This is the front shell of a drone's camera ball: it holds two windows and comes off for access to the cameras. 100 a year.

Datum: the ball's middle, on the tilt axis. The rear shell has a 60 mm radius, is 76 mm wide between flat sides, and ends in a plane 24 mm forward. It has pilot holes for 2.2 mm thread-forming screws at (0, 47) and (-10, -46), given as mm to port and up.

The day camera looks forward at (0, 8) through a glass window 40 mm across and 2 mm thick; its lens ends 47 mm forward. The thermal camera looks out at (7, -27) through a 22 × 2 mm germanium window; its lens ends 39 mm forward.

The ball tilts between cheeks 39 mm to each side, and nothing may reach beyond 61 mm from its middle. Hirers will grab it, and it flies in rain.

The shell carries on the rear half's 60 mm sphere and flat sides, so the ball stays smooth and turns clear of everything round it. PA12 with 1.8 mm walls takes a hand's grip at little weight. Powder printing forms the window seats and screw posts inside the curve without tooling.

Each window lies on a ledge 1.5 mm thick, in a recess 2 mm wider than the glass to leave room for sealant. The day window's seat is 50 mm forward and the thermal one's 42 mm. Both lenses then stay 3 mm behind the glass, and the 2 mm windows end just under the ball's surface, where a scrape meets nylon first. The ledges leave 35 and 17 mm clear.

Two 7.5 mm posts carry the screws. Their heads sit in 5 mm wells, 1.5 mm from the joint, so short screws serve and nothing stands out of the ball. They go in from the front, which lets the shell come off with the ball in place.

A gasket of 1 mm closed-cell silicone sponge, bonded to the shell's edge, keeps rain out at the joint, where two bare printed edges 1.8 mm wide would let it through. The edge stops 0.5 mm short of the rear half, but the posts run on to meet it, so the sponge is squeezed to half however hard the screws are driven, and the ball keeps its 60 mm radius. Wet sealant won't do in this joint: along the flat sides it lies only 1 mm from the cheeks, where sealant could be neither wiped nor cut, and might glue the ball to them. Water can also creep in under the screw heads, so each screw goes in with a drop of neutral-cure silicone under its head, renewed whenever the shell has been off.

The model, in FreeCAD:

```python
"""Ball face."""

import FreeCAD as App
import Part
from FreeCAD import Vector

CLEAR = {2: 2.4, 2.2: 2.6, 2.5: 2.9, 2.9: 3.3, 3: 3.4, 4: 4.5, 5: 5.5, 6: 6.6}  # clearance holes, ISO 273 medium
BALL_R, BALL_HALF, BALL_WALL, BALL_SPLIT = 60, 38, 1.8, -24
GASKET_GAP = 0.5  # for 1 mm silicone sponge, squeezed to half
DAY_AT, DAY_WINDOW, HEAT_AT, HEAT_WINDOW = (0, 8), (40, -50), (7, -27), (22, -42)  # x, z; diameter, y of the seat
FACE_SCREWS = ((0, 47), (-10, -46))
Y = Vector(0, 1, 0)


def peg(at, along, d, length):
    return Part.makeCylinder(d / 2, length, Vector(*at), along)


def ball(wall):
    half = BALL_HALF - wall
    return Part.makeSphere(BALL_R - wall).common(Part.makeBox(2 * half, 130, 130, Vector(-half, -65, -65)))


WINDOWS = ((DAY_AT, DAY_WINDOW), (HEAT_AT, HEAT_WINDOW))

cavity = ball(BALL_WALL)
for (x, z), (d, seat) in WINDOWS:
    cavity = cavity.cut(peg((x, seat + 1.5, z), -Y, d + 4.4, 30))
for x, z in FACE_SCREWS:
    cavity = cavity.cut(peg((x, 0, z), -Y, 7.5, 70))

face = ball(0).cut(cavity)
face = face.common(Part.makeBox(130, 100, 130, Vector(-65, BALL_SPLIT - GASKET_GAP - 100, -65)))
for (x, z), (d, seat) in WINDOWS:
    face = face.cut(peg((x, seat, z), -Y, d + 2, 30))
    face = face.cut(peg((x, seat, z), Y, d - 5, 3))
for x, z in FACE_SCREWS:
    # the posts meet the rear half, and set the gasket's squeeze
    face = face.fuse(peg((x, BALL_SPLIT, z), -Y, 7.5, GASKET_GAP)).removeSplitter()
    face = face.cut(peg((x, BALL_SPLIT, z), -Y, CLEAR[2.2], 5))
    face = face.cut(peg((x, BALL_SPLIT - 1.5, z), -Y, 5, 40))

result = face.removeSplitter()
Part.show(result)
```
